- Front end fitting of a small air muscle on a glove: it closes the bladder, takes the braid's pull and carries a spring unit behind it.
- Datum: its front tip, on the axis.
- The front 13.5 mm, with braid and crimp sleeve on, slides in a barrel of 5.5 mm bore.
- Braid: 0.3 mm thick where drawn down. Crimp sleeve: 8 mm long, 0.3 mm wall.
- Bladder: latex, 6.1 mm bore, 0.2 mm wall, bound on with 2 mm of thread.
- Behind: a tube, 6 mm outside and 5.6 mm bore, bonded airtight. Inside it a spring of 5.3 mm outside diameter bears on the plug.
- A stop tube of 2.5 mm outside diameter is bonded in on the axis. A 0.5 mm line runs right through.
- The finished muscle must pass a 9 mm hole.
- Air: 2.1 bar, 2.5 at most. Pull: 16.7 N, 60 N at worst.
- 40 a year.

Everything here is round and on one axis, so the plug is turned from aluminium bar and drilled from both ends. Tumbling takes off the edges that would cut latex, braid or line.

The barrel sets the neck. At 3.8 mm, plus braid and sleeve on both sides, it comes to 5.0 mm in a 5.5 mm bore. Two grooves of 3.2 mm diameter let the sleeve press the braid in, so the pull doesn't rest on friction alone. At a groove, with the 1.5 mm bore, 6.3 mm² remain: 60 N gives under 10 MPa.

The seal is kept apart from the pull. The bladder stretches over a 6.2 mm boss and is bound into a groove of 5.3 mm. Fully dressed, the boss is about 7.2 mm thick and passes the 9 mm hole.

At the rear a spigot 2.5 mm long and 5.55 mm across is bonded into the spring's tube, and its end face seats the spring. A socket 7.5 mm deep holds the stop tube. The whole plug is 21.5 mm long.

The part in build123d (millimetres):

```python
"""Muscle plug. Shuts the bladder, takes the braid's pull, and seats the spring. The line runs through it on the axis."""

from build123d import *

TUBE_D = 2.5
FLANK = 0.4
NOSE = 1.5
BRAID_TAIL = 3
FERRULE = 8
NECK = 13.5
PLUG_CONE = 2
PLUG_BOSS = 3.5
SPIGOT = 2.5
NOSE_TIP_D, NECK_D, CRIMP_D, CRIMP, PLUG_D, PLUG_GROOVE_D, WHIPPING = 3, 3.8, 3.2, 1.6, 6.2, 5.3, 2
FERRULE_X, PLUG_BOSS_X = NOSE + BRAID_TAIL, NECK + PLUG_CONE
CRIMPS = (FERRULE_X + FERRULE / 4, FERRULE_X + 3 * FERRULE / 4)
PLUG_GROOVE_X, PLUG_SHOULDER = PLUG_BOSS_X + PLUG_BOSS / 2, PLUG_BOSS_X + PLUG_BOSS
PLUG_LENGTH, PLUG_BORE, PLUG_SOCKET = PLUG_SHOULDER + SPIGOT, 1.5, 7.5
SPRING_TUBE_BORE = 5.6
GLUE_PLAY = 0.05
CHAMFER = 0.3
GROOVE = 3


def turned(profile):
    """A body of revolution about x, from (x, diameter) corners."""
    with BuildPart() as body:
        with BuildSketch():
            Polygon(*[(x, d / 2) for x, d in profile], align=None)
        revolve(axis=Axis.X)
    return body.part


def grooved(places, land, floor, width=GROOVE):
    """The corners of a groove for a binding at each place."""
    half = width / 2
    return [corner for x in places for corner in ((x - half - FLANK, land), (x - half, floor), (x + half, floor), (x + half + FLANK, land))]


def crimped(start, end, grow=0.0):
    """The plug's neck with the two grooves of the crimp, larger by grow."""
    return [(start, NECK_D + grow), *grooved(CRIMPS, NECK_D + grow, CRIMP_D + grow, CRIMP), (end, NECK_D + grow)]


def spigot(start, way):
    """The corners of an end that is bonded airtight into the spring tube."""
    d = SPRING_TUBE_BORE - GLUE_PLAY
    return [(start, d), (start + way * (SPIGOT - CHAMFER), d), (start + way * SPIGOT, d - 2 * CHAMFER)]


socket, floor = TUBE_D + GLUE_PLAY, PLUG_LENGTH - PLUG_SOCKET

result = turned([(0, PLUG_BORE), (0, NOSE_TIP_D), *crimped(NOSE / 2, NECK), (PLUG_BOSS_X, PLUG_D), *grooved([PLUG_GROOVE_X], PLUG_D, PLUG_GROOVE_D, WHIPPING),
               (PLUG_SHOULDER, PLUG_D), *spigot(PLUG_SHOULDER, 1), (PLUG_LENGTH, socket), (floor, socket), (floor, PLUG_BORE)])
```
